- Clamps a bevel gear, and the rear bearings' inner rings in front of it, on a spindle that runs both ways at up to 10,000 rpm. It must not work loose, yet must come off for rebuilding.
- Shaft thread: M50 x 1.5.
- Datum: the gear's rear face, flat from 50 to 55.8 mm across. Outside that, the tooth ends rise 1.7 mm behind the datum, at 62.4 mm across.
- The mating pinion's end slopes past at 45°. The nut must stay within a radius of 28.3 mm at the datum, growing 1 mm for each mm rearward.
- Jaws of a release cylinder close round the shaft further back, so the nut must end within 21 mm of the datum.
- 300 a year.

The teeth and the pinion rule out a plain cylinder. A neck 56 mm across and 5.5 mm long reaches in to the gear's face. By the time the body widens to 65 mm, the pinion's limit has grown to 33.8 mm radius against the nut's 32.5 mm. The nut is 19 mm long, which leaves the jaws their room.

Four slots, 6 mm wide and 3 mm deep, take a hook spanner. For locking there are six radial M6 holes through to the thread. Three of them take set screws with brass tips, which grip the shaft's thread without marking it, so the nut holds at any angle and can be removed.

It is turned from 42CrMo4 with thread and clamping face in one chucking. The face is then ground on a threaded arbor, because a face out of square would bend the shaft.

The model, in CadQuery:

```python
"""Gear nut."""

import cadquery as cq

PITCH = {6: 1}  # of the tapped holes
EDGE = 0.5

GEAR_THREAD, GEAR_NUT_D, GEAR_NUT_L, NUT_NECK_D, NUT_NECK_L, LOCK_Z = 50, 65, 19, 56, 5.5, 12.3
SPANNER_SLOTS, SPANNER_W, SPANNER_DEPTH = 4, 6, 3
LOCK_ANGLES = [15 + 360 * i / 6 for i in range(6)]
LOCK_SIZE, LOCK_THREAD_DEPTH = 6, 11
LOCK_SINK = LOCK_SIZE + PITCH[LOCK_SIZE]

flange = (
    cq.Workplane("XY")
    .workplane(offset=NUT_NECK_L)
    .circle(GEAR_NUT_D / 2)
    .extrude(GEAR_NUT_L - NUT_NECK_L)
    .edges("%CIRCLE")
    .chamfer(EDGE)
)

nut = (
    cq.Workplane("XY")
    .circle(NUT_NECK_D / 2)
    .extrude(NUT_NECK_L)
    .faces("<Z")
    .edges()
    .chamfer(EDGE)
    .union(flange)
    .faces(">Z")
    .workplane()
    .hole(GEAR_THREAD)
    .edges("%CIRCLE")
    .edges(cq.selectors.RadiusNthSelector(0))
    .chamfer(EDGE)
)

spanner_slots = (
    cq.Workplane("XY")
    .polarArray(GEAR_NUT_D / 2, 0, 360, SPANNER_SLOTS)
    .rect(2 * SPANNER_DEPTH, SPANNER_W)
    .extrude(GEAR_NUT_L)
)
nut = nut.cut(spanner_slots)

# The lock screw holes run through the wall into the bore, countersunk at the rim
rim = GEAR_NUT_D / 2
lock_tap = (
    cq.Workplane("XZ", origin=(0, 0, LOCK_Z))
    .polyline([
        (rim - LOCK_THREAD_DEPTH, 0),
        (rim - LOCK_THREAD_DEPTH, LOCK_SIZE / 2),
        (rim - (LOCK_SINK - LOCK_SIZE) / 2, LOCK_SIZE / 2),
        (rim, LOCK_SINK / 2),
        (rim + 1, LOCK_SINK / 2),
        (rim + 1, 0),
    ])
    .close()
    .revolve(360, (0, 0), (1, 0))
)
for angle in LOCK_ANGLES:
    nut = nut.cut(lock_tap.rotate((0, 0, 0), (0, 0, 1), angle))

result = nut
```
